- A fixed axle on which two gears of a servo turn, one above the other.
- Datum: the lower face of its bottom seat, z up.
- Bottom seat: a bush from z 0 to 1.4, in which the axle is pressed. Top seat: a bush from z 13.2 to 14.8, in which it slips; the hole above ends at z 15.15.
- Gears and bushes will be bored to suit. The smallest gear has a root circle of 3.09 mm and needs a wall of 0.4 mm.
- Load at stall: about 570 N sideways from the upper gear, spread over z 4.35 to 13.0.
- The lower gear, in bronze, turns at up to 4,000 rpm; the upper one is steel. Both are greased.
- Quantity: 20,000 a year.

Bending sets this pin. Between seats 11.8 mm apart, 570 N spread over 8.65 mm puts 219 N on the lower seat and bends the pin with about 1,000 N mm. The pin should therefore be as thick as the smallest gear allows. That gear's 3.09 mm root circle less two 0.4 mm walls leaves 2.29 mm for bore and running play, and I take 2.17 mm.

Its section modulus is 1.0 mm³, so the stress is about 1,000 MPa. A 2 mm pin would see about 28% more. This calls for hardened 100Cr6, which also gives the gears a hard, smooth track.

The shape is a plain cylinder with no steps or grooves, which would raise the stress. It is cut and headed from wire, hardened, and ground.

At 15 mm long it passes right through the top bush and stops 0.15 mm short of the hole's end. Both ends have a 0.2 mm chamfer, to start the press below and to find the bush above.

CAD program (CadQuery, mm):

```python
"""Centre pin."""

import cadquery as cq

PIN_D = 2.17
CENTRE_PIN_L = 15
PIN_LEAD = 0.2

result = (
    cq.Workplane("XY")
    .circle(PIN_D / 2)
    .extrude(CENTRE_PIN_L)
    .faces("<Z or >Z")
    .edges()
    .chamfer(PIN_LEAD)
)
```
